When a hydraulic cylinder retracts, something must hold its rod's head in the shallow socket of the part it moves. The head is 23 mm across, in one piece with the rod, behind a neck 14 mm in diameter and 4.8 mm long. It has to float 1 mm every way across the axis. Two M5 screws come through the socketed part, 19 mm on either side of the rod's axis. The greatest pull is 6.1 kN, when the moving part is jammed. In some places the piece drops into a slot 28 mm wide and 84 mm long, the long way in line with the screws. Each vehicle has eight such joints, which makes 1,200 a year, working in dust.

The head cannot pass through a closed ring, so the piece is a small plate with a slot open to one side, pushed onto the neck. The slot is 16 mm wide, which leaves 1 mm of float around the 14 mm neck. It overlaps the head by 3.5 mm on each side, or 2.5 when the rod has moved over.

The slot that it drops into limits the width, so I take 26 x 64 mm. A thickness of 4 mm leaves 0.8 mm of play along the neck and gives M5 five turns of thread, so no nuts are needed in a place nobody can reach.

The 6.1 kN pull bends each half of the plate about its screw, while the outer end bears on the socketed part. Half the pull, 3.05 kN, acts 9.25 mm inside the screw and makes 28.2 N m. Across the screw's hole the section is 21 x 4 mm, or 56 mm³, so the stress is about 500 MPa. That is some 40% over the 355 MPa yield of S355, and a plate of that steel would stay bent after a jam. So I take S700MC, also 4 mm thick, which yields at 700 MPa, 1.4 times the stress; it still needs a pull test. It is a rare load, met only when something jams. The outline is laser-cut, the holes are drilled and tapped in a jig, and the plate is zinc plated.

CAD program (CadQuery, mm):

```python
"""Keeper. It slides onto the rod's neck and shuts the head into its socket."""

import cadquery as cq

ROD_NECK = 14
KEEPER, KEEPER_SCREWS = (26, 64, 4), 38  # steel S700MC; S355 would stay bent after a jam
SIDES = (-1, 1)

KEEPER_BOLTS = [(0, side * KEEPER_SCREWS / 2) for side in SIDES]

width = ROD_NECK + 2

keeper = (
    cq.Workplane("XY")
    .box(*KEEPER, centered=(True, True, False))
    .edges("|Z")
    .fillet(4)
    .faces(">Z")
    .workplane(origin=(0, 0, 0))
    # The slot that the neck sweeps, open to +x
    .pushPoints([(KEEPER[0] / 2, 0)])
    .slot2D(KEEPER[0] + width, width)
    .cutThruAll()
    # M5 threads are plain, at the major diameter
    .pushPoints(KEEPER_BOLTS)
    .hole(5)
)

result = keeper
```
